This case joins motor, gears and reducer of a robot's forearm roll axis into one unit that slides into the elbow from the front. Datum: the elbow's front face on the roll axis, forward positive, mm.

- Elbow: bore 180, finished to −34, 183 behind; face 208 across; twelve M5 on 193, and a 6 mm dowel on radius 97, 105° from the motor. Two capped 20 mm holes in the barrel's side, at −58, lead to the grease ports: one in line with the motor, one 90° from it. Angles run anticlockwise, seen from the front.
- Reducer: body 140 from −41 to −3, then a flange 170 × 12 with twelve M6 on 158. The forearm's flange, 208 across, turns at +27; a 6 mm gauge pin through it, on radius 97 and 45° from the motor, enters the case to zero the axis.
- Motor: 60 square, face at −86, axis 54 aside, pilot 50, four M5 on 70.
- Gears: wheel 75 across on the roll axis and pinion 39 across on the motor's, between −67 and −51.
- A 35 mm cable sleeve turns in the centre, in a 35 × 52 × 7 seal.

The gears run in grease and need an inlet and an outlet. Torque peaks at 285 N m; the forearm's weight tilts with 290. 300 a year.

Nearly every fit here is round and on one axis, so the case is turned from 6061-T6 aluminium and then milled and drilled. Spigot and seal seat are cut in one chucking, the reducer's seat in the other.

Only the front 20 mm fits the 180 mm bore; behind it the body is 178, so the unit slides in easily. The flange reaches +26 and leaves 1 mm to the turning forearm. Its screw heads sink into counterbores 8 mm deep. Twelve M5 at 10 kN hold 12 × 10,000 × 0.15 × 0.0965 = 1,700 N m by friction, six times the peak.

The rear wall is 14.5 mm thick and holds both the seal and the motor's threads. Inside, an 80 mm bore leaves 2.5 mm round the wheel. A 50 mm pocket centres the motor, houses the pinion and breaks into the wheel's room, so the gears mesh. Two M8×1 ports through the side let grease in and out.

The part in build123d (millimetres):

```python
"""Gear case. z runs forward along the roll axis, with the elbow's front face at z = 238; x points to the motor."""

import math
from collections import namedtuple
from build123d import *

STOCK = 3  # on the machined faces of castings
LEAD_IN = 0.6  # chamfer on seats and spigots
SLIP = 0.04  # the play of an h7 spigot in its H7 seat
ZERO_PIN = 6
PITCH = {3: 0.5, 4: 0.7, 5: 0.8, 6: 1, 8: 1.25, 10: 1.5, 12: 1.75, 14: 2, 16: 2}
CLEAR = {3: 3.4, 4: 4.5, 5: 5.5, 6: 6.6, 8: 9, 10: 11, 12: 13.5, 14: 15.5}
CENTRE = [(0, 0)]
UP = (Align.CENTER, Align.CENTER, Align.MIN)


def top(z, x=0, y=0):
    return Plane((x, y, z), (1, 0, 0), (0, 0, 1))


def under(z, x=0, y=0):
    return Plane((x, y, z), (1, 0, 0), (0, 0, -1))


def polar(r, angle):
    return r * math.cos(math.radians(angle)), r * math.sin(math.radians(angle))


def ring(pcd, count, start=0, skip=()):
    return [polar(pcd / 2, start + 360 * k / count) for k in range(count) if k not in skip]


def radial(r, angle, z):
    """A plane that looks away from the z axis."""
    return Plane((*polar(r, angle), z), (0, 0, 1), (*polar(1, angle), 0))


def edges_of(corners):
    """Lines (a, b, None) and arcs (a, b, centre) round corners (x, y) or (x, y, radius)."""
    turns = []
    for before, corner, after in zip(corners[-1:] + corners[:-1], corners, corners[1:] + corners[:1]):
        p, r = Vector(corner[:2]), corner[2] if len(corner) > 2 else 0
        u, v = (Vector(before[:2]) - p).normalized(), (Vector(after[:2]) - p).normalized()
        half = math.radians(u.get_angle(v)) / 2
        turns.append((p + u * (r / math.tan(half)), p + v * (r / math.tan(half)), p + (u + v).normalized() * (r / math.sin(half))) if r else (p, p, None))
    edges = [e for turn, after in zip(turns, turns[1:] + turns[:1]) for e in (turn, (turn[1], after[0], None))]
    return [e for e in edges if (e[1] - e[0]).length > 1e-5]


def outline(plane, corners):
    with BuildSketch(plane) as sketch:
        with BuildLine():
            for a, b, c in edges_of(corners):
                Line(a, b) if c is None else ThreePointArc(a, c + ((a + b) / 2 - c).normalized() * (a - c).length, b)
        make_face()
    return sketch.sketch


def prism(plane, corners, height, taper=0, mode=Mode.ADD):
    extrude(outline(plane, corners), amount=height, dir=plane.z_dir, taper=taper, mode=mode)


def spin(profile, plane=Plane.XY, mode=Mode.ADD):
    """Revolves corners (radius, height) about the plane's normal."""
    revolve(outline(Plane(plane.origin, plane.x_dir, -plane.y_dir), profile), Axis(plane.origin, plane.z_dir), mode=mode)


def posts(plane, spots, d, height, taper=0, mode=Mode.ADD):
    with Locations(*[plane.location * Pos(*spot) for spot in spots]):
        if taper:
            Cone(d / 2, d / 2 - height * math.tan(math.radians(taper)), height, align=UP, mode=mode)
        else:
            Cylinder(d / 2, height, align=UP, mode=mode)


def stepped(outside, inside=(), lead=LEAD_IN):
    """A turned profile from steps (diameter, from, to), outside corners chamfered except on steps too short for it."""
    points = [(d / 2, z) for d, *ends in outside for z in ends]
    points += [(d / 2, z) for d, *ends in reversed(inside) for z in reversed(ends)] or [(0, points[-1][1]), (0, points[0][1])]
    profile = []
    for a, p, b in zip(points[-1:] + points[:-1], points, points[1:] + points[:1]):
        u, v = Vector(a) - Vector(p), Vector(b) - Vector(p)
        if p[0] and u.cross(v).Z < 0 and min(u.length, v.length) > 2.2 * lead > 0:
            profile += [tuple(Vector(p) + w.normalized() * lead)[:2] for w in (u, v)]
        else:
            profile.append(p)
    return profile


Holes = namedtuple("Holes", "note plane spots d depth kind pitch through above", defaults=("drill", 0, False, 0))
Seat = namedtuple("Seat", "note plane d depth cored above fit spots lead", defaults=(0, STOCK, False, CENTRE, True))
LeadIn = namedtuple("LeadIn", "note plane d spots", defaults=(CENTRE,))
Pocket = namedtuple("Pocket", "note plane corners depth above band", defaults=(0, STOCK, 0))
Facing = namedtuple("Facing", "note plane corners above band", defaults=(STOCK, 0))


def tapped(note, plane, spots, size, depth, through=False, pitch=None, above=0):
    return Holes(note, plane, spots, size, depth, "tap", pitch or PITCH[size], through, above)


def drilled(note, plane, spots, d, depth, through=True, above=0):
    return Holes(note, plane, spots, d, depth, "drill", 0, through, above)


def reamed(note, plane, spots, d, depth, through=False):
    return Holes(note, plane, spots, d, depth, "ream", 0, through)


def machine(cuts):
    for cut in cuts:
        depth = getattr(cut, "depth", 0)
        if isinstance(cut, (Pocket, Facing)):
            prism(cut.plane.offset(-depth), cut.corners, depth + cut.above, mode=Mode.SUBTRACT)
        elif not isinstance(cut, LeadIn):
            posts(cut.plane.offset(-depth), cut.spots, cut.d, depth + cut.above, mode=Mode.SUBTRACT)
        if isinstance(cut, LeadIn) or isinstance(cut, Seat) and cut.fit and cut.lead:
            posts(cut.plane.offset(-LEAD_IN), cut.spots, cut.d, LEAD_IN, -45, Mode.SUBTRACT)


Key = namedtuple("Key", "width length deep rise")
MOTOR_KEY = Key(5, 20, 3, 2.3)
Frame = namedtuple("Frame", "side pilot nose pcd screw flange shaft out brake cap cap_d plug plug_h shoulder key end_screw")
FRAME_60 = Frame(60, 50, 3, 70, 5, 7, 14, 30, 32, 24, 48, 18, 12, 4, MOTOR_KEY, 5)


def motor_holes(frame):
    return ring(frame.pcd, 4, 45)


Gear = namedtuple("Gear", "module teeth z0 z1")
GREASE_THREAD = (8, 1)
BARREL_FRONT = 238
NOSE_R = 104
BARREL_BORE = 180
CASE_REAR = 152
CASE_FRONT = 264
SEAT_4 = 235
CASE_SINK, CASE_WALL = 8, 14.5
WHEEL_4, PINION_4 = Gear(1.5, 48, 172, 186), Gear(1.5, 24, 19, 35)
MOTOR_4_R = (WHEEL_4.teeth + PINION_4.teeth) * WHEEL_4.module / 2
WAVE_4_OD = 170
WAVE_4_BODY = 140
WAVE_4_BOLTS = ring(158, 12, 15)
CASE_BOLTS = ring(193, 12)
SEAL_4 = (35, 52, 7)
CASE_TURN, CASE_PIN_R, CASE_DOWEL_ANGLE = 45, 97, 105  # the motor hangs this far under the level; the radius of the case's dowel and of the zero pin
PORT_4_R, PORT_4_Z, PORT_4_ANGLES = 87.5, 180, (90, 0)  # grease goes in over the wheel and out under the pinion, through capped holes in the far side of the barrel
PORTS_4 = [radial(PORT_4_R, angle, PORT_4_Z) for angle in PORT_4_ANGLES]
CASE_PROFILE = stepped([(BARREL_BORE - 2, CASE_REAR, BARREL_FRONT - 20), (BARREL_BORE - SLIP, BARREL_FRONT - 20, BARREL_FRONT), (2 * NOSE_R, BARREL_FRONT, CASE_FRONT)],
                       [(SEAL_4[1], CASE_REAR, CASE_REAR + SEAL_4[2]), (40, CASE_REAR + SEAL_4[2], CASE_REAR + CASE_WALL), (80, CASE_REAR + CASE_WALL, SEAT_4 - 41), (WAVE_4_BODY, SEAT_4 - 41, SEAT_4), (WAVE_4_OD + 2, SEAT_4, CASE_FRONT)])
CASE_CUTS = [drilled("barrel screws", top(CASE_FRONT), CASE_BOLTS, CLEAR[5], CASE_FRONT - BARREL_FRONT), Seat("their counterbores", top(CASE_FRONT), 10, CASE_SINK, above=0, spots=CASE_BOLTS),
             tapped("reducer screws", top(SEAT_4), WAVE_4_BOLTS, 6, 16),
             reamed("dowel", top(CASE_FRONT), [polar(CASE_PIN_R, CASE_DOWEL_ANGLE)], 6, CASE_FRONT - BARREL_FRONT, True), reamed("zero pin", top(CASE_FRONT), [polar(CASE_PIN_R, CASE_TURN)], ZERO_PIN, 10),
             Seat("pilot of the motor and room of the pinion", under(CASE_REAR, MOTOR_4_R), FRAME_60.pilot, 43, above=0, fit=True), tapped("motor screws", under(CASE_REAR, MOTOR_4_R), motor_holes(FRAME_60), 5, 10.5),
             *(Seat("seat of a grease port", plane, 16, 0, above=2) for plane in PORTS_4),
             tapped("grease inlet", PORTS_4[0], CENTRE, GREASE_THREAD[0], 10, pitch=GREASE_THREAD[1]), drilled("grease way", PORTS_4[0], CENTRE, 6, 48.5),
             tapped("grease outlet", PORTS_4[1], CENTRE, GREASE_THREAD[0], 9.5, True, GREASE_THREAD[1])]
CASE_HOLES = [tapped("cable clip hole", radial(NOSE_R, 180 + CASE_TURN, (BARREL_FRONT + CASE_FRONT) / 2), CENTRE, 5, 8)]
profile = CASE_PROFILE
cuts = CASE_CUTS + CASE_HOLES

with BuildPart() as part:
    spin(profile)
    machine(cuts)

result = part.part
```
